The tool of a picking robot turns in a thin bearing, 100 × 116 × 8 mm, set into the platform from below. Something must hold its outer ring up. Take the ring's lower face as zero and the bearing's axis as centre.

The ring's inner edge is at 110.4 mm diameter; a rubber seal lies inside that and must not be touched. The platform has a recess 136 mm in diameter round the bearing, with its floor 0.2 mm above zero and six M4 threads on a 125 mm circle. Below, a flange turns with the tool: its skirt passes 5 mm under zero, and its hub is 109 mm in diameter.

In an emergency stop the tool pulls down with 450 N. Hoses run close by and the platform is wiped down. One per robot, 100 a year.

A flat ring does it, 4.5 mm thick, which leaves 0.5 mm to the turning skirt. That narrow gap also keeps dirt from the bearing.

The bore is 111 mm, so the ring bears on the steel outer ring only and stays clear of the seal. Outside it measures 135.8 mm, 0.1 mm per side less than the recess. Because the recess's floor lies 0.2 mm higher than the bearing's face, the screws clamp the bearing first. At about 0.5 kN each, or 0.4 N m, they have dished the ring until its rim touches the platform. The bearing still takes about half of any further pull, so it stays clamped.

Six countersunk M4 screws share the 450 N, 75 N each. Cap heads would be 4 mm high and foul the skirt. The countersinks, 9 mm wide, just fit between the bearing and the rim.

I turn it from 6061 tube and part it off, which wastes far less than a disc. The holes follow on the mill, and the ring is anodised.

The model, in OpenSCAD:

```openscad
// Bearing retainer. The bearing's lower face is at z = -8.5 here, and the ring hangs from there down to z = -13.

$fn = 96;
eps = 0.01;

SCREW = 4;  // M4
CLEARANCE = 4.5;
SUNK_HEAD = 2.24;  // ISO 10642, in diameters
LEAD = 0.5;  // lead-in chamfer
FLOAT = 0.1;
TOOL_BEARING_B = 8;  // width
PLATFORM_MOUTH = 55;
RACE_TOP = -0.5;
RACE_BOTTOM = RACE_TOP - TOOL_BEARING_B;
RETAINER_R = 68;  // sunk in the platform
RETAINER_BOTTOM = -13;
RETAINER_SCREWS_R = 62.5;
RETAINER_SCREWS = 6;
LABYRINTH = 0.5;  // the gaps over and under the bearing's seals

inner = PLATFORM_MOUTH + LABYRINTH;
outer = RETAINER_R - FLOAT;
RETAINER_PROFILE = [
    [inner, RETAINER_BOTTOM],
    [outer, RETAINER_BOTTOM],
    [outer, RACE_BOTTOM - LEAD],
    [outer - LEAD, RACE_BOTTOM],
    [inner, RACE_BOTTOM]
];

// Opens at z = 0 and goes down through the given depth.
module countersunk(size, depth) {
    wide = SUNK_HEAD * size / 2;
    hole = CLEARANCE / 2;
    rotate_extrude()
        polygon([
            [0, -depth - eps],
            [hole, -depth - eps],
            [hole, hole - wide],
            [wide, 0],
            [wide, eps],
            [0, eps]
        ]);
}

module ring() {
    difference() {
        rotate_extrude($fn = 360)
            polygon(RETAINER_PROFILE);
        for (k = [0 : RETAINER_SCREWS - 1])
            rotate([0, 0, 30 + 360 * k / RETAINER_SCREWS])
                translate([RETAINER_SCREWS_R, 0, RETAINER_BOTTOM])
                    rotate([180, 0, 0])
                        countersunk(SCREW, RACE_BOTTOM - RETAINER_BOTTOM);
    }
}

ring();
```
